A reel of optical cable stands on a robot's rear cover between two of these brackets, one turned to face the other. Heights are from the cover's top.

- The drum is 64 mm wide and 140 mm across. Its axis is 78.2 mm up, and the brackets' inner faces are 65 mm apart.
- A motor or a rotary joint sits on each outer face, with a 20 mm spigot on the axis and M4 screws 30 mm above and below it.
- A tie bar, 9.5 mm across with M5 threads in its ends, joins the brackets 76 mm above the axis.
- The cover has M5 holes 14 mm either side of the drum's middle plane, at ±12 mm fore and aft of the axis.
- The reel weighs about 1.5 kg, and the cable pulls with up to 10 N.

It works in rain and mud. 24 are needed a year.

The cover's holes lie under the drum, so the bracket is an L with its foot turned inward. The drum's rim passes 8.2 mm above the cover. A 3.04 mm foot and a low M5 head take about 5.8 mm of that.

I laser cut and fold it from 304 stainless, which needs no paint where units are screwed on and off. It is 44 mm wide and 164 mm high, and ends 10 mm above the tie bar's hole. The foot reaches 28 mm in from the inner face, with its holes at 18.5 mm.

A 20.2 mm hole centres the motor or the rotary joint, and the two M4 threads are cut in the sheet. The tie bar closes the pair into a frame, so thin sheet is stiff enough for 10 N of pull. One shape serves both sides.

The model, in FreeCAD:

```python
"""Reel bracket."""

import FreeCAD as App
import Part
from FreeCAD import Vector
import math

T3 = 3.04
T5 = 4.76
GASKET_GAP = 2
CLEAR = {3: 3.4, 4: 4.5, 5: 5.5, 6: 6.6, 8: 9, 10: 11, 12: 13.5}  # ISO 273 medium
CUT_PLAY = 0.2
DECK_Z = 460
COVER_TOP = DECK_Z + GASKET_GAP + T5
REEL_X = 110
REEL_Y = 500
REEL_Z = 545
REEL_W = 64
REEL_BAR = 76
REEL_SPAN = REEL_W + 1
REEL_PILOT = 20
REEL_UNIT_SCREWS = [(0, -30), (0, 30)]
REEL_SCREWS = [(REEL_X + s * 14, REEL_Y + y) for s in (-1, 1) for y in (-12, 12)]


def strip(height, length, thickness, radius, y):
    """The section of a bent sheet: an upright with its inner face at x = 0 and a foot on z = 0, with that inside radius."""
    outer = radius + thickness
    cx, cz = radius, outer

    def bend(r):
        d = r * math.sqrt(0.5)
        return Part.Arc(Vector(cx - r, y, cz), Vector(cx - d, y, cz - d), Vector(cx, y, cz - r)).toShape()

    def line(a, b):
        return Part.LineSegment(Vector(a[0], y, a[1]), Vector(b[0], y, b[1])).toShape()

    return Part.Face(Part.Wire([
        line((-thickness, height), (-thickness, cz)),
        bend(outer),
        line((cx, 0), (length, 0)),
        line((length, 0), (length, thickness)),
        line((length, thickness), (cx, thickness)),
        bend(radius),
        line((0, cz), (0, height)),
        line((0, height), (-thickness, height)),
    ]))


def bores(diameter, depth, points, direction):
    """Round tools that go into the metal from points of a face."""
    return [Part.makeCylinder(diameter / 2, depth, point, direction) for point in points]


def make_reel_bracket():
    """Its inner face stands at x = 0, with the foot toward +x."""
    height = REEL_Z - COVER_TOP
    down, back = Vector(0, 0, -1), Vector(-1, 0, 0)
    part = strip(height + REEL_BAR + 10, 28, T3, 4, -22).extrude(Vector(0, 44, 0))
    foot_screws = [Vector(x - REEL_X + REEL_SPAN / 2, y - REEL_Y, T3) for x, y in REEL_SCREWS if x < REEL_X]
    tools = bores(CLEAR[5], T3, foot_screws, down)
    tools += bores(REEL_PILOT + CUT_PLAY, T3, [Vector(0, 0, height)], back)
    tools += bores(4, T3, [Vector(0, y, height + z) for y, z in REEL_UNIT_SCREWS], back)
    tools += bores(CLEAR[5], T3, [Vector(0, 0, height + REEL_BAR)], back)
    return part.cut(tools)


result = make_reel_bracket()
Part.show(result)
```
